Please design the rear top member of a welded machine frame. It runs 1114 mm over the outer corners and meets two members 40 mm wide and 60 mm high, whose ends are cut at 45 degrees. All three finish flush on every side.

Measure along from the middle of its length, plus to the left as seen from outside the frame. Two welded-on pads at -200 and +200 mm on the inner face each bring down 600 N from the tabletop and the slide on it. The posts stand under the corners, 1074 mm apart between centres. A cable tray hangs on the outer face by M5 screws at -510, -300, -90, 120 and 330 mm, 18 mm below the top. Nothing can be reached inside once the frame is welded. Indoors, dusty. 60 a year.

The neighbours fix the outside, 40 x 60 mm with 45-degree ends, so S235 box tube sawn to a mitre does it: 1114 mm on the outer face, 1034 mm on the inner.

What I can choose is the wall. The tray's screws need threads, and nobody can hold a nut inside a closed frame. A 3 mm wall would give M5 under four turns. I take 5 mm, which gives six, and tap five holes straight into the outer wall, 12 mm above the tube's centreline.

Bending is then no worry. 600 N at 337 mm from each post makes 202 N m, and the section modulus is 12.8 cm³, so 16 MPa even if the corners gave no help. The rail is powder coated with the finished frame.

CAD program (FreeCAD, mm):

```python
"""Rear rail."""

import FreeCAD as App
import Part
from FreeCAD import Vector

FAR = Vector(0, 1, 0)


def grid(xs, ys, zs):
    return [Vector(x, y, z) for x in xs for y in ys for z in zs]


FRAME_Y = 1114
FRAME_TOP = 738
TUBE_W, TUBE_H = 40, 60
TUBE_R = 6
TAPPED_WALL = 5  # of the legs and the rear rail, which take M5 screws
X_TRAY_SCREWS = range(-510, 331, 210)
X_TRAY_SCREW_Z = 720


def drilled(shape, points, out, d, depth):
    return shape.cut([Part.makeCylinder(d / 2, depth, point, out * -1) for point in points])


def rounded_bar(length, w, h, r):
    bar = Part.makeBox(length, w, h, Vector(-length / 2, -w / 2, -h / 2))
    return bar.makeFillet(r, [e for e in bar.Edges if abs(e.Length - length) < 1e-6])


def box_tube(length, h, wall):
    outer = rounded_bar(length, TUBE_W, h, TUBE_R)
    inner = rounded_bar(length, TUBE_W - 2 * wall, h - 2 * wall, TUBE_R - wall)
    return outer.cut(inner)


def mitred_tube(length, wall):
    x, y = (length + 2) / 2, (TUBE_W + 2) / 2
    plan = Part.Face(Part.makePolygon([
        Vector(-x, y, -TUBE_H),
        Vector(-x + 2 * y, -y, -TUBE_H),
        Vector(x - 2 * y, -y, -TUBE_H),
        Vector(x, y, -TUBE_H),
        Vector(-x, y, -TUBE_H),
    ]))
    return box_tube(length, TUBE_H, wall).common(plan.extrude(Vector(0, 0, 2 * TUBE_H)))


rail = mitred_tube(FRAME_Y, TAPPED_WALL)
rail = drilled(rail, grid(X_TRAY_SCREWS, [TUBE_W / 2], [X_TRAY_SCREW_Z - FRAME_TOP + TUBE_H / 2]), FAR, 5, TAPPED_WALL)

result = rail
Part.show(result)
```
